An upright shaft links a rider's steering wheel and a steering motor to the chain that turns a scrubber's front wheel. Heights are from the deck's top face.

Two flange bearings with 20 mm bores and set screws have their ball rows at about 15 and 174 mm; the lower inner ring starts at 2.3 mm. A chain sprocket (20 mm bore, pitch radius 19.9 mm) runs at 70 mm and has a 5 mm cross hole at 56 mm. A gear (20 mm bore, pitch radius 44 mm) has its teeth at 128 to 144 mm and a 5 mm cross hole at 121 mm. A universal joint with a 20 mm bore takes the shaft from 424.6 to 442.6 mm, with its cross hole at 433.6 mm.

Peak torque between gear and sprocket is 45 N·m, in both directions. It sits behind a cover, in damp air. 800 a year.

All the bores are 20 mm, so the shaft can stay one diameter: ground C45 bar, sawn to 439 mm, from 3 to 442 mm above the deck. It needs no shoulders or keyways, because the bearings' set screws hold it in height and three 5 mm spring pins carry the torque. The holes are drilled through in one direction, at 56, 121 and 433.6 mm.

The weakest section is the sprocket's pin hole. At 45 N·m the chain pulls 2.26 kN and the gear pushes 1.09 kN. With both in the worst direction, the moment there is 71 N·m. The drilled section has a modulus of 452 mm³, which gives about 160 MPa in bending and some 170 MPa with the torque, against a yield of at least 305 MPa. Each end of the pin carries 45 N·m / 10 mm / 2 = 2.25 kN in shear.

The model, in OpenSCAD:

```openscad
// Steering shaft, drawn about the z axis. Here z is the height above the floor: the deck's top face is at z = 266.

$fn = 96;

DASH_Y = 187;
DASH_Z = 1195;
DASH_SLOPE = 16;
SHAFT_Y = 190;
SHAFT_D = 20;
SHAFT_FOOT = 269;
CHAIN_Z = 336;
GEAR_Z = 394;
GEAR_HUB = 14;
HELM_ALONG = 132;
HELM_ABOVE = 84;
YOKE_BORE = 18;
YOKE_PIN = 27;

HELM_Y = DASH_Y + HELM_ALONG * cos(DASH_SLOPE) + HELM_ABOVE * sin(DASH_SLOPE);
HELM_Z = DASH_Z - HELM_ALONG * sin(DASH_SLOPE) + HELM_ABOVE * cos(DASH_SLOPE);
CROSS_LEVEL = (SHAFT_Y - HELM_Y) / sin(DASH_SLOPE);  // of the universal joint
CROSS_Z = HELM_Z + CROSS_LEVEL * cos(DASH_SLOPE);
SHAFT_TOP = round(CROSS_Z - YOKE_BORE - 1);
SHAFT_PINS = [CHAIN_Z - 14, GEAR_Z - GEAR_HUB / 2, CROSS_Z - YOKE_PIN];

module disc(d, low, high) {
    translate([0, 0, low])
        cylinder(d = d, h = high - low);
}

module cross_holes(levels) {
    for (z = levels)
        translate([0, 0, z])
            rotate([90, 0, 0])
                cylinder(d = 5, h = 50, center = true);  // ISO 8752 spring pins
}

module shaft() {
    difference() {
        disc(SHAFT_D, SHAFT_FOOT, SHAFT_TOP);
        cross_holes(SHAFT_PINS);
    }
}

shaft();
```
